Three planet gears drive this rotating piece, which turns the output flange of a small gripper drive. Heights are from the rear face of its bearing pair.

- Bearings: two of 25 × 32 × 4 mm, from 0 to 8 mm. Their inner rings must be held endwise.
- Output flange: 27 mm across, seats at 8 mm, with a 9.96 mm pilot 1.5 mm long and six M2 screws on a 21.5 mm circle, starting 30° from a planet pin.
- Planet pins: three, 3 × 8 mm, on a radius of 7.65 mm, from −4.5 to 3.5 mm.
- Planets: front faces at −1.1 mm.
- A small bearing, 7 mm outside and 3 mm wide, from −0.9 to 2.1 mm, centres the sun gear.
- A fixed rim of 30 mm bore surrounds the piece from −1.1 to 0 mm.
- Peak torque: 5 N·m, both ways, greased.
- 800 a year.

Every interface shares one axis, so the piece is turned, and its pin holes and threads follow on the mill. At peak each pin takes 5 / (3 × 0.00765) = 218 N. The pins stand 4.5 mm deep in the carrier, where force and tilt together press the hole with about 100 MPa. 7075 bears that and is lighter than steel. The pin holes are reamed 0.02 mm under the pin for a press fit.

A shoulder of 27 mm, 1 mm thick, backs the inner rings. The front face ends level with the bearings, so the flange seats on the carrier and does not clamp the rings: each may be up to 0.12 mm narrower than its 4 mm, which leaves a gap of up to 0.24 mm. Retaining compound on the seat holds them endwise instead, and they are kept against the shoulder while it sets. Over π × 25 × 8 = 628 mm², even 5 MPa of shear holds 3.1 kN. The 24.98 mm seat is a sliding fit for this compound, so nothing is pressed through the balls.

From the rear, a 7.02 mm bore takes the small bearing up to a lip. From the front, a 10 mm recess centres the flange. The six M2 threads are 4 mm deep and lie between the pins.

The model, in CadQuery:

```python
"""Output carrier. z = 0 is its rear face, 1 mm behind the rear face of the bearing pair; z points to the output flange."""

from math import cos, hypot, radians, sin
import cadquery as cq

LEAD = 0.3  # lead-in chamfer
PIN_FIT = 0.02
BOND = 0.02
PITCH = {2: 0.4, 2.5: 0.45, 3: 0.5, 4: 0.7}  # ISO coarse threads
HOUSING_L = 40
HOUSING_FLOOR = 13
FLANGE_PILOT = 10
FLANGE_PCD = 21.5
FLANGE_SCREWS = 6
PLATE_T = 8
SHIELD_Z = HOUSING_FLOOR
SHIELD_FLANGE = 1
MOTOR_CASE_Z = SHIELD_Z + SHIELD_FLANGE
MOTOR_CASE_L = 15
RING_PILOT = 1
GEAR_CASE_Z = MOTOR_CASE_Z + MOTOR_CASE_L
GEAR_CASE_L = HOUSING_L + PLATE_T - GEAR_CASE_Z
GEAR_CASE_LIP = 0.8
PLANET_CENTRE = 7.65
PLANET_W = 3.5
PLANET_ANGLES = (0, 120, 240)
PIN_D = 3
END_PLAY = 0.1
RING_Z = GEAR_CASE_Z - RING_PILOT
THRUST_T = 0.3
FIRST_PLANET_Z = RING_Z + THRUST_T + END_PLAY
FIRST_CARRIER_Z = FIRST_PLANET_Z + PLANET_W + END_PLAY
FIRST_CARRIER_T = 2.5
SECOND_PLANET_Z = FIRST_CARRIER_Z + FIRST_CARRIER_T + END_PLAY
OUTPUT_Z = SECOND_PLANET_Z + PLANET_W + END_PLAY
SUN_COLLAR = 0.2
PILOT_BEARING, PILOT_LIP_D = (3, 7, 3), 5.7  # 683ZZ
OUTPUT_BEARING = (25, 32, 4)  # 6705ZZ, a pair with both rings held endwise, so that the balls take a tilt on the races' flanks
FLANGE_Z = GEAR_CASE_Z + GEAR_CASE_L - GEAR_CASE_LIP
OUTPUT_BEARING_Z = FLANGE_Z - 2 * OUTPUT_BEARING[2]
OUTPUT_SHOULDER_D, OUTPUT_RECESS, OUTPUT_THREAD_L = 27, 4.5, 4


def polar(r, angle):
    return r * cos(radians(angle)), r * sin(radians(angle))


def circle_of(pcd, angles):
    """Points on a pitch circle."""
    return [polar(pcd / 2, a) for a in angles]


def broken(profile):
    """A half section's corners (r, z) or (r, z, chamfer), with the chamfers cut."""
    points = []
    for k, (r, z, *chamfer_size) in enumerate(profile):
        for other in (profile[k - 1], profile[(k + 1) % len(profile)]) if chamfer_size else ():
            share = chamfer_size[0] / hypot(other[0] - r, other[1] - z)
            points.append((r + (other[0] - r) * share, z + (other[1] - z) * share))
        if not chamfer_size:
            points.append((r, z))
    return points


def tapped(places, d, depth):
    """A blind metric thread, and the core hole that runs on below it."""
    return places.cboreHole(d - PITCH[d], d, depth, depth + 3 * PITCH[d])


FLANGE_ANGLES = [30 + k * 360 / FLANGE_SCREWS for k in range(FLANGE_SCREWS)]  # between the planet pins
OUTPUT_L = FLANGE_Z - OUTPUT_Z
PILOT_SEAT = SUN_COLLAR - END_PLAY + PILOT_BEARING[2]
OUTPUT_PROFILE = [((PILOT_BEARING[1] + BOND) / 2, 0, LEAD), (OUTPUT_SHOULDER_D / 2, 0, LEAD), (OUTPUT_SHOULDER_D / 2, OUTPUT_BEARING_Z - OUTPUT_Z),
                  ((OUTPUT_BEARING[0] - BOND) / 2, OUTPUT_BEARING_Z - OUTPUT_Z), ((OUTPUT_BEARING[0] - BOND) / 2, OUTPUT_L, LEAD), (FLANGE_PILOT / 2, OUTPUT_L, LEAD), (FLANGE_PILOT / 2, OUTPUT_L - OUTPUT_RECESS),
                  (PILOT_LIP_D / 2, OUTPUT_L - OUTPUT_RECESS), (PILOT_LIP_D / 2, PILOT_SEAT), ((PILOT_BEARING[1] + BOND) / 2, PILOT_SEAT)]

part = (
    cq.Workplane("XZ")
    .polyline(broken(OUTPUT_PROFILE))
    .close()
    .revolve(360, (0, 0, 0), (0, 1, 0))
    .copyWorkplane(cq.Workplane("XY", origin=(0, 0, OUTPUT_L)))
    .pushPoints(circle_of(2 * PLANET_CENTRE, PLANET_ANGLES))
    .hole(PIN_D - PIN_FIT, OUTPUT_L)
)
part = tapped(part.pushPoints(circle_of(FLANGE_PCD, FLANGE_ANGLES)), 2, OUTPUT_THREAD_L)

result = part
```
